This link joins a robot's shoulder to its elbow, on a parallel axis 770 mm away. Levels count outward from the shoulder reducer's output face, which has a 168 mm pilot, nine M12 threads on a 144 mm circle and three on 104 mm; its fixed body is 244 mm across up to -52 and 182 mm up to -8. The elbow reducer's face is at +20, with a 136 mm pilot, eight M10 on 118 mm and a cable tube's 68 mm flange. A 21 mm cable bundle runs outside to that tube, under a sheet cover on four M8 at +55. The elbow reducer's case turns with the next link, and is 182 mm across up to -40 and 150 mm up to +10. An 8 mm pin clocks each reducer, 64 mm off the shoulder axis and 59 mm off the elbow's. Their grease outlets pass through this link, under two M10 plugs at the shoulder and one M12 at the elbow. A crash stopper sits at -51, 157 mm from the shoulder axis, on two 16 mm dowels 36 mm apart, with an M8 screw between them. A 44 mm buffer, circling the elbow at 124 mm from -62 to -42, must be met at elbow angles of -73° and +213°. These count from the link's front toward its elbow end, and the buffer stands 7° ahead of them. Peak torques are 2,700 and 1,030 N m, in a crash 5,200 and 3,450. Weight counts. Make 1,500 a year.

Low weight and stiffness point to a hollow aluminium box. Sand casting in A356-T6 with one core gives it at this volume, and the lugs for the elbow buffer come with it. Two core windows in the back are plugged.

At the waist the beam is about 150 mm wide. Counting only its side walls, each 16 x 80 mm and 67 mm off the middle, the peak moment gives 2,700,000 x 75 / 11.5 million = 18 MPa. A crash's 5,200 N m gives 34 MPa, and the casting yields at 165 MPa or more.

Both reducer seats are cut from the back in one set-up, which keeps the axes parallel. The floor under the M12 heads is 27 mm thick, and 23 mm under the M10. The heads bear on spot faces without washers, so the M12 are tightened to 36 kN only: 295 MPa on the casting.

A trough 30 mm deep takes the cables down the outer face. It ends 93 mm short of the 74 mm mouth at the elbow, and they arch over the face between. A solid post inside the hollow backs the stopper's dowels.

The part in CadQuery (millimetres):

```python
"""Upper arm. The shoulder axis is y, the elbow lies up z, and x points to the link's front.

The shoulder reducer's face, which is level 0 in the brief, is at y = 164.
"""

import math
import cadquery as cq


class Holes:
    def __init__(self, side, points, d, start, end, kind):  # kind: drill, tap, ream, mill, or seat (H7)
        self.side, self.points, self.d = side, points, d
        self.start, self.end, self.kind = start, end, kind


class Flat:
    def __init__(self, side, outline, start, end, kind):  # kind: face (open all round) or pocket
        self.side, self.outline = side, outline
        self.start, self.end, self.kind = start, end, kind


class Bearing:
    def __init__(self, bore, outside, width):
        self.bore, self.outside, self.width = bore, outside, width


def ring(count, circle, first=0.0, centre=(0, 0)):
    """Points spaced evenly on a circle of that diameter."""
    return [polar(circle / 2, first + 360 * k / count, centre) for k in range(count)]


def polar(radius, angle, centre=(0, 0)):
    return centre[0] + radius * math.cos(math.radians(angle)), centre[1] + radius * math.sin(math.radians(angle))


def oblong(u0, u1, v0, v1, r):
    """An outline is the circles (u, v, radius) that it wraps anticlockwise; a negative radius is a hollow."""
    return [(u0 + r, v0 + r, r), (u1 - r, v0 + r, r), (u1 - r, v1 - r, r), (u0 + r, v1 - r, r)]


def corners(*points):
    """The outline through anticlockwise corners (u, v, radius)."""
    circles = []
    for before, (u, v, r), after in zip(points[-1:] + points, points, points[1:] + points[:1]):
        back, on = (cq.Vector(p[0] - u, p[1] - v, 0).normalized() for p in (before, after))
        centre = cq.Vector(u, v, 0) + (back + on) * (r / abs(back.cross(on).z))
        circles.append((centre.x, centre.y, math.copysign(r, on.cross(back).z)))
    return circles


UPPER_ARM = 770
STOPS_AT = {"J2": (-91, 160.3), "J3": (-73, 213)}  # joint angles at which the stoppers touch: J2 is the shoulder, J3 the elbow
AXIS = [(0, 0)]
STOCK, DRAFT, LEAD_IN = 3, 1.5, 0.5
HUB_GRIP = 0.03
PITCH = {3: 0.5, 4: 0.7, 5: 0.8, 6: 1, 8: 1.25, 10: 1.5, 12: 1.75, 13.157: 1.337, 16: 2}
CLEAR = {3: 3.4, 4: 4.5, 5: 5.5, 6: 6.6, 8: 9, 10: 11, 12: 13, 16: 18}
CRUSH_RING = Bearing(30, 44, 20)
STOPPER_R = 157
STOPPER_DOWEL = (16, 60)
STOPPER_SPINE = oblong(-14, 14, STOPPER_R - 31, STOPPER_R + 31, 5)
BUFFER = Bearing(15.5, 44, 20)
J3_BUFFER = (124, 7)  # radius and angle on the elbow housing
ELBOW = [(0, UPPER_ARM)]
ARM_BACK, ARM_PARTING, ARM_FACE, ARM_ELBOW_BACK, ARM_WALL = 114, 160, 215, 132, 13
ARM_FLANK = [(-80.5, 55, 200), (375, 320, -300), (153, 585, -80), (-1, 700, 100)]
ARM_OUTLINE = [(0, 9, 119), *ARM_FLANK, (0, UPPER_ARM, 102), *[(-x, z, r) for x, z, r in ARM_FLANK[::-1]]]
ARM_FLATS = [(40, -98, 8), (83, -92, 8), (120, -30, 8), (120, 66, 30), (100, 120, 8), (40, 0, 8)]
SHOULDER_DISH = [(0, 0, 94), (42, 104, 42), (-42, 104, 42)]
ELBOW_DISH = [(0, UPPER_ARM, 70), (-40, 690, 30), (-20, 640, 16), (20, 640, 16), (40, 690, 30)]
TROUGH_SIDE = [(41, 149, 16), (41, 240, 8), (27, 254, 8), (27, 542, 8), (41, 556, 8), (41, 640, 24)]
TROUGH, TROUGH_FLOOR = corners(*TROUGH_SIDE, *[(-x, z, r) for x, z, r in TROUGH_SIDE[::-1]]), 185
ARM_WINDOWS = (290, 500)
ARM_PADS = [(66, 161, ARM_FACE - 4, 15), (55, 626, ARM_FACE + 1, 11)]  # for clamping, each with a round datum: x, z, top and half width
COVER_UNDER = 219
COVER_SCREWS = [(x, z) for x in (-38, 38) for z in (264, 530)]
ARM_SHOULDER_FACE, SHOULDER_DISH_FLOOR, ELBOW_DISH_FLOOR, J2_SPOT = 200, 194, 210, 191
J2_CARRIER, J3_CARRIER = 164, 184
ARM_J2_FLOOR = Holes("-Y", AXIS, 184, J2_CARRIER - 8, J2_CARRIER - 4, "mill")
ARM_J2_SEAT = Holes("-Y", AXIS, 168, J2_CARRIER - 4, J2_CARRIER, "seat")
ARM_J3_FLOOR = Holes("-Y", ELBOW, 152, J3_CARRIER - 8, J3_CARRIER - 4, "mill")
ARM_J3_SEAT = Holes("-Y", ELBOW, 136, J3_CARRIER - 4, J3_CARRIER, "seat")
ARM_J2_DOWEL_HOLE = Holes("-Y", [(0, 64)], 8, J2_CARRIER, J2_CARRIER + 10, "ream")
ARM_J3_DOWEL_HOLE = Holes("-Y", [polar(59, 180, ELBOW[0])], 8, J3_CARRIER, J3_CARRIER + 10, "ream")
ARM_PLUG_SEATS = Holes("-Y", [(0, z) for z in ARM_WINDOWS], 56, ARM_BACK, ARM_BACK + 9, "seat")
ARM_STOP_PAD = Flat("-Y", oblong(-30, 30, STOPPER_R - 42, STOPPER_R + 42, 10), ARM_BACK - STOCK - 1, ARM_BACK - 1, "pocket")
ARM_STOP_DOWEL_HOLES = Holes("-Y", [(0, STOPPER_R + z) for z in (-18, 18)], STOPPER_DOWEL[0] - HUB_GRIP, ARM_STOP_PAD.end, ARM_STOP_PAD.end + STOPPER_DOWEL[1] - CRUSH_RING.width, "ream")
ARM_STOP_THREAD = Holes("-Y", [(0, STOPPER_R)], 8, ARM_STOP_PAD.end, ARM_STOP_PAD.end + 22, "tap")
J3_LUG, J3_LUG_END = (32, 38), 112  # across and along the buffer's way
ARM_J2_SPOT = Holes("+Y", AXIS, 168, ARM_SHOULDER_FACE, J2_SPOT, "mill")
ARM_J2_RECESS = Holes("+Y", AXIS, 76, J2_SPOT, J2_SPOT - 6, "mill")
ARM_J2_HOLES = Holes("+Y", [polar(r, a + b) for a in (30, 150, 270) for r, b in ((72, -15), (72, 0), (72, 15), (52, 0))], CLEAR[12], J2_SPOT, J2_CARRIER, "drill")
ARM_J2_PLUGS = Holes("+Y", [polar(72, 334), polar(64, 206)], 10, J2_SPOT, J2_CARRIER, "tap")
ARM_J3_SPOT = Holes("+Y", ELBOW, 144, ARM_FACE + 1, 207, "mill")
ARM_J3_MOUTH = Holes("+Y", ELBOW, 74, 207, J3_CARRIER - 1, "mill")
ARM_J3_HOLES = Holes("+Y", ring(8, 118, 22.5, ELBOW[0]), CLEAR[10], 207, J3_CARRIER, "drill")
ARM_J3_PLUG = Holes("+Y", [polar(50, 0, ELBOW[0])], 12, 207, J3_CARRIER, "tap")
ARM_COVER_PADS = Holes("+Y", COVER_SCREWS, 24, COVER_UNDER + 4, COVER_UNDER, "mill")
ARM_COVER_THREADS = Holes("+Y", COVER_SCREWS, 8, COVER_UNDER, COVER_UNDER - 17, "tap")


def belt(circles, inset=0.0):
    """Lines and arcs round the circles of an outline: (start, middle or None, end)."""
    circles = [(u, v, r - inset) for u, v, r in circles]
    normals = []
    for (au, av, ra), (bu, bv, rb) in zip(circles, circles[1:] + circles[:1]):
        normals.append(math.atan2(bv - av, bu - au) - math.acos((ra - rb) / math.hypot(bu - au, bv - av)))

    def rim(k, angle):
        u, v, r = circles[k]
        return u + r * math.cos(angle), v + r * math.sin(angle)

    parts = []
    for k, (_, _, r) in enumerate(circles):
        turn = math.copysign((math.copysign(1, r) * (normals[k] - normals[k - 1])) % math.tau, r)
        parts.append((rim(k, normals[k - 1]), rim(k, normals[k - 1] + turn / 2), rim(k, normals[k])))
        parts.append((rim(k, normals[k]), None, rim((k + 1) % len(circles), normals[k])))
    return parts


def sketch(outline, axis, level, inset=0.0):
    """The closed outline, in (y, z) across the x axis or in (x, z) across the y axis."""
    plane, origin = ("YZ", (level, 0, 0)) if axis == "X" else ("XZ", (0, level, 0))
    parts = belt(outline, inset)
    drawn = cq.Workplane(plane, origin=origin).moveTo(*parts[0][0])
    for _, middle, end in parts:
        drawn = drawn.lineTo(*end) if middle is None else drawn.threePointArc(middle, end)
    return drawn.close()


def block(axis, outline, start, end, draft=0.0, edge=0.0, inset=0.0):
    """An outline extruded along an axis, drafted toward its end, whose edge is rounded."""
    base = sketch(outline, axis, start, inset)
    if draft:
        top = sketch(outline, axis, end, inset + abs(end - start) * math.tan(math.radians(draft)))
        part = cq.Workplane(obj=cq.Solid.makeLoft([base.val(), top.val()], True))
    else:
        part = base.extrude(end - start if axis == "X" else start - end)
    if edge:
        part = part.faces((">" if end > start else "<") + axis).edges().fillet(edge)
    return part


def spun(profile):
    """A profile of (radius, level) revolved about the y axis."""
    part = cq.Workplane("XY").polyline(profile).close().revolve(360, (0, 0), (0, 1))
    return part.rotate((0, 0, 0), (0, 1, 0), 17)


def boss(point, d, start, end, draft=DRAFT, edge=0.0):
    r = d / 2 - abs(end - start) * math.tan(math.radians(draft))
    part = spun([(0, start), (d / 2, start), (r, end), (0, end)])
    if edge:
        part = part.faces(">Y").edges().fillet(edge)
    return part.translate((point[0], 0, point[1]))


def drill_point(d):
    return d / 2 / math.tan(math.radians(59))


def drilled(holes):
    """Diameter and depth of the drill that makes these holes, or goes before their tap or reamer."""
    depth = abs(holes.end - holes.start)
    if holes.kind == "tap":
        return round(holes.d - PITCH[holes.d] + 0.001, 1), depth + 3 * PITCH[holes.d]
    return (round(holes.d) - (0.2 if holes.d <= 13 else 0.5), depth + 1.5) if holes.kind == "ream" else (holes.d, depth + 0.5)


def cutter(holes):
    """The room that one hole takes, on the y axis."""
    r, depth = holes.d / 2, abs(holes.end - holes.start)
    core, deep = drilled(holes)
    point = [(core / 2, -deep), (0, -deep - drill_point(core))]
    profile = {
        "mill": [(r, 0), (r, -depth), (0, -depth)],
        "seat": [(r + LEAD_IN, 0), (r, -LEAD_IN), (r, -depth), (0, -depth)],
        "drill": [(r, 0), *point],
    }.get(holes.kind, [(r, 0), (r, -depth), (core / 2, -depth), *point])
    out = 1 if holes.side == "+Y" else -1
    return spun([(radius, holes.start + out * level) for radius, level in [(0, 0), *profile]])


def machine(part, *features):
    """Cuts faces, pockets and holes from the part."""
    for feature in features:
        if isinstance(feature, Flat):
            part = part.cut(block(feature.side[1], feature.outline, feature.start, feature.end))
        else:
            room = cutter(feature)
            for x, z in feature.points:
                part = part.cut(room.translate((x, 0, z)))
    return part


def arm_skin():
    skin = block("Y", ARM_OUTLINE, ARM_PARTING, ARM_FACE + 5, 12)
    crown = corners((150, -130, 2), (ARM_SHOULDER_FACE, -130, 2), (ARM_SHOULDER_FACE, 70, 200), (ARM_FACE, 235, 200), (ARM_FACE, 900, 2), (150, 900, 2))
    skin = skin.intersect(block("X", crown, -130, 130))
    skin = skin.edges().filter(lambda e: e.BoundingBox().ymin > ARM_SHOULDER_FACE - 1 and e.BoundingBox().zlen > 0.01).fillet(8)
    skin = skin.cut(block("Y", corners((104, -52, 3), (130, -52, 3), (130, 8, 3), (108, 8, 3)), ARM_PARTING + 9, ARM_FACE, -3))  # ledge for the zero mark
    skin = skin.union(block("Y", ARM_OUTLINE, ARM_PARTING, ARM_BACK, 4, 5))
    for side in (1, -1):  # flats round the shoulder
        flats = corners(*[(side * x, z, r) for x, z, r in ARM_FLATS[::side]])
        skin = skin.union(block("Y", flats, ARM_PARTING + 3, ARM_BACK + 1, 1.1, 3))
    relief = corners((ARM_BACK - 8, 550, 5), (ARM_ELBOW_BACK, 670, 60), (ARM_ELBOW_BACK, 900, 5), (90, 900, 5), (90, 550, 5))
    skin = skin.cut(block("X", relief, -130, 130))
    skin = skin.cut(block("Y", SHOULDER_DISH, ARM_FACE + 1, SHOULDER_DISH_FLOOR, 14, 3))
    skin = skin.cut(block("Y", ELBOW_DISH, ARM_FACE + 1, ELBOW_DISH_FLOOR, 40, 3))
    skin = skin.cut(block("Y", TROUGH, ARM_FACE + 1, TROUGH_FLOOR, 4, 5))
    for p in COVER_SCREWS:
        skin = skin.union(boss(p, 19, ARM_FACE - 1, COVER_UNDER + STOCK, 5))
    for x, z, y, half in ARM_PADS:
        for s in (1, -1):
            skin = skin.union(block("Y", oblong(s * x - half, s * x + half, z - 14, z + 14, 5), y - 8, y, 15))
            skin = skin.union(boss((s * x, z), 13, y - 1, y + 0.7, 20))
    skin = skin.union(block("Y", STOPPER_SPINE, ARM_BACK + 1, ARM_STOP_PAD.start, 5, inset=-5))  # pad for the stopper
    for angle, ahead in zip(STOPS_AT["J3"], (-1, 1)):  # lugs that stop J3
        near = BUFFER.outside / 2 - 0.5
        lug = oblong(J3_BUFFER[0] - J3_LUG[0] / 2, J3_BUFFER[0] + J3_LUG[0] / 2, *sorted((ahead * near, ahead * (near + J3_LUG[1]))), 4)
        skin = skin.union(
            block("Y", lug, ARM_ELBOW_BACK + 4, J3_LUG_END, DRAFT, 2)
            .rotate((0, 0, 0), (0, 1, 0), -angle - J3_BUFFER[1])
            .translate((0, 0, UPPER_ARM))
        )
    return skin


def arm_room():
    """The cups for both reducers, the hollow of the beam, and two core windows in its back."""
    side = [(66, 60, 12), (90, 120, 30), (59, 290, 200), (57, 600, 60), (70, 670, 20), (50, 730, 12)]
    beam = corners(*side, *[(-x, z, r) for x, z, r in side[::-1]])
    depth = corners((ARM_BACK + ARM_WALL, 40, 5), (154, 40, 5), (154, 100, 20), (176, 130, 20), (176, 750, 5), (144, 750, 5), (144, 670, 40), (ARM_BACK + ARM_WALL, 585, 40))
    room = block("Y", beam, ARM_PARTING, 175, 11, 6)
    room = room.union(block("Y", beam, ARM_PARTING, ARM_BACK + ARM_WALL + 1, 4, 6))
    room = room.intersect(block("X", depth, -120, 120))
    room = room.union(boss((0, 0), 192, ARM_BACK - 2, ARM_J2_FLOOR.end - STOCK, DRAFT, 3))
    room = room.union(boss(ELBOW[0], 162, ARM_ELBOW_BACK - 2, ARM_J3_FLOOR.end - STOCK, DRAFT, 3))
    for z in ARM_WINDOWS:
        room = room.union(boss((0, z), 52, ARM_BACK - 2, ARM_BACK + 20))
    return room.cut(block("Y", STOPPER_SPINE, ARM_BACK, 180, inset=-10))  # post round the stopper's dowels


arm = arm_skin().cut(arm_room())
arm = machine(arm, ARM_J2_FLOOR, ARM_J2_SEAT, ARM_J3_FLOOR, ARM_J3_SEAT, ARM_J2_DOWEL_HOLE, ARM_J3_DOWEL_HOLE, ARM_PLUG_SEATS)
arm = machine(arm, ARM_STOP_PAD, ARM_STOP_DOWEL_HOLES, ARM_STOP_THREAD)
arm = machine(arm, ARM_J2_SPOT, ARM_J2_RECESS, ARM_J2_HOLES, ARM_J2_PLUGS)
arm = machine(arm, ARM_J3_SPOT, ARM_J3_MOUTH, ARM_J3_HOLES, ARM_J3_PLUG, ARM_COVER_PADS, ARM_COVER_THREADS)

result = arm
```
